The front of a drone's tilting camera housing must protect the camera without cutting into its 60° view. From the tilt axis, the camera's body is 8 × 7 mm and reaches 5 mm forward, and its 6 mm barrel goes on to 10.3 mm; the housing's rear half is 13.6 × 12 mm with 3 mm corners and meets this part 1.6 mm forward of the axis, with a lip of 11.34 × 9.74 mm that enters it by 1.4 mm. The housing swings from level to 45° down between cheeks 15.2 mm apart, and when level its top rests on a fixed stop 5.9 mm above the axis, 7.8 to 9 mm forward; 60,000 a year.

A thimble that is drawn along the lens axis needs no slides, so this is a simple ABS moulding with 1.1 mm side walls and a 1.6 mm front. It starts at the rear half's outline, 13.6 × 12 mm, and narrows by 1° toward the front. That is the mould's draft, and it brings the top down to the stop's height. About 0.8 mm stays free to each cheek.

The front lies 11.2 mm from the axis, 0.9 mm ahead of the barrel, which is therefore sunk and safe from a flat knock. The hole is 6.1 mm across, so it also steadies the barrel, and opens at 90° to 7.6 mm. The view needs only 60°, so the rim stays out of the picture.

At the back a straight recess, 1.6 mm deep, takes the lip for cementing. The front edges are rounded by 0.7 mm.

CAD program (CadQuery, mm):

```python
"""Camera shell."""

import math
import cadquery as cq

COVER_WALL = 1.1
DRAFT = 1.0
CAMERA_W, CAMERA_H, CAMERA_R, CAMERA_NOSE, CAMERA_BACK = 13.6, 12, 3, 11.2, 1.6
WINDOW_D, BARREL_D = 7.6, 6


def rise(length, angle=DRAFT):
    return abs(length) * math.tan(math.radians(angle))


def camera_section(y, inset):
    section = (
        cq.Sketch()
        .rect(CAMERA_W - 2 * inset, CAMERA_H - 2 * inset)
        .vertices()
        .fillet(CAMERA_R - inset)
        .reset()
    )
    return section.moved(cq.Location(cq.Vector(0, 0, -y)))


taper = rise(CAMERA_NOSE - CAMERA_BACK)
shell = (
    cq.Workplane("XZ")
    .placeSketch(camera_section(CAMERA_BACK, 0), camera_section(CAMERA_NOSE, taper))
    .loft(ruled=True)
    .faces(">Y")
    .edges()
    .fillet(0.7)
)
cavity = (
    cq.Workplane("XZ")
    .placeSketch(
        camera_section(CAMERA_BACK + 1.6, COVER_WALL),
        camera_section(CAMERA_NOSE - 1.6, COVER_WALL + taper),
    )
    .loft(ruled=True)
)
mouth = cq.Workplane("XZ").placeSketch(camera_section(CAMERA_BACK, COVER_WALL)).extrude(-1.6)

result = (
    shell.cut(cavity)
    .cut(mouth)
    .faces(">Y")
    .workplane(origin=(0, CAMERA_NOSE, 0))
    .cskHole(BARREL_D + 0.1, WINDOW_D, 90, depth=2)
)
```
